A worm gearmotor on the left of a rover tips its hopper by a chain on the right. This shaft carries the torque across. Distances are from the rover's middle, left negative.

- Gearmotor: 15 mm keyed shaft ending at −183 mm. It holds this shaft endwise through a rigid coupling, 64 mm long and centred there.
- Torque: 35 N m rated, 50 N m peak, at 3 rpm.
- Bearing: 17 × 35 × 10 mm, from 262 to 272 mm.
- Chain sprocket: 9 teeth, pitch radius 18.6 mm, teeth centred at 285 mm. Its body runs from 281.4 to 316.4 mm, with a 24 mm hub to be bored and keyed to suit.
- The shaft passes over a frame rail from 240 to 260 mm, whose top is 17 mm below the axis.
- The frame's width varies by some tenths, and the bearing must not be loaded endwise.
- One a year.

At peak the chain pulls 50 / 0.0186 = 2.7 kN, 18 mm outside the bearing. That bends the 17 mm journal with 48 N m, about 100 MPa. 42CrMo4 bar carries this and the torque easily.

The long middle is 18 mm bright bar as bought, which clears the rail by 8 mm. Only the ends are turned.

The left end is 15 mm, like the motor's shaft, so one coupling bore fits both. Its shoulder at −151 mm stops the coupling and leaves 1 mm between the shaft ends.

The 17 mm journal runs from 260 to 281.4 mm, longer than the bearing on both sides. The shaft must slide in the bearing to take up the frame's tolerance. At 17.00 mm it would bind, for the bearing's bore is 16.992 to 17.000 mm. So the journal is drawn at 16.99 mm, with a tolerance of +0/−0.01 mm, which leaves 0.002 to 0.02 mm of play.

The right end drops to 15 mm. Its shoulder stops the sprocket, and the 24 mm hub keeps about 2 mm of metal over the keyway. Each end has a milled seat for a 5 × 25 mm key.

CAD program (CadQuery, mm):

```python
"""Jackshaft."""

import cadquery as cq

KEYS = {12: (4, 2.5, 1.8), 15: (5, 3, 2.3), 17: (5, 3, 2.3), 20: (6, 3.5, 2.8)}  # DIN 6885 by shaft: width, depth in the shaft, depth in the hub
TIP_KEY_L = 25
HEAVY = {"pitch": 12.7, "roller": 8.51, "inside": 7.75, "outside": 14.5, "plate": 11.8, "tooth": 7.2}  # ISO 606 08B-1
TIP_SHAFT_D = 15
JOURNAL_D = 17
JOURNAL_PLAY = 0.01  # the journal slides in its bearing: turn it to 16.98 to 16.99
JACKSHAFT_D = 18
RAIL_Y = 250
RAIL_OUT = RAIL_Y + 10
MOTOR_PLATE_T = 5
TIP_CHAIN_Y = 285
TIP_SPROCKET_L = 35
TIP_SPROCKET_Y = TIP_CHAIN_Y - HEAVY["tooth"] / 2
TIP_SHAFT_END, TIP_KEY_Y = TIP_SPROCKET_Y + TIP_SPROCKET_L, TIP_SPROCKET_Y + TIP_SPROCKET_L / 2
WORM_SHAFT_L = 82
WORM_Y = RAIL_OUT + MOTOR_PLATE_T
COUPLING_Y = WORM_Y - WORM_SHAFT_L
COUPLING_L = 64


def keyseat(shaft, z, length):
    """DIN 6885 A keyseat, facing +x."""
    width, depth, _ = KEYS[shaft]
    plane = cq.Plane(origin=(shaft / 2 - depth, 0, z), xDir=(0, 0, 1), normal=(1, 0, 0))
    return cq.Workplane(plane).slot2D(length, width).extrude(depth + 1)


def keyed_shaft(d, ends, keys, steps=()):
    """Along z, which counts from the rover's middle; d is the diameter of its ends. keys: (diameter, middle, length). steps: (diameter, from, to), each thicker than the last."""
    shaft = (
        cq.Workplane("XY", origin=(0, 0, ends[0]))
        .circle(d / 2)
        .extrude(ends[1] - ends[0])
        .edges("%CIRCLE")
        .chamfer(0.5)
    )
    for thick, start, end in steps:
        shaft = shaft.union(cq.Workplane("XY", origin=(0, 0, start)).circle(thick / 2).extrude(end - start))
    for seat in keys:
        shaft = shaft.cut(keyseat(*seat))
    return shaft


JACKSHAFT = dict(d=TIP_SHAFT_D, ends=(1 - COUPLING_Y, TIP_SHAFT_END), steps=[(JOURNAL_D - JOURNAL_PLAY, COUPLING_L / 2 - COUPLING_Y, TIP_SPROCKET_Y), (JACKSHAFT_D, COUPLING_L / 2 - COUPLING_Y, RAIL_OUT)],
                 keys=[(TIP_SHAFT_D, COUPLING_L / 4 - COUPLING_Y, TIP_KEY_L), (TIP_SHAFT_D, TIP_KEY_Y, TIP_KEY_L)])

result = keyed_shaft(**JACKSHAFT)
```
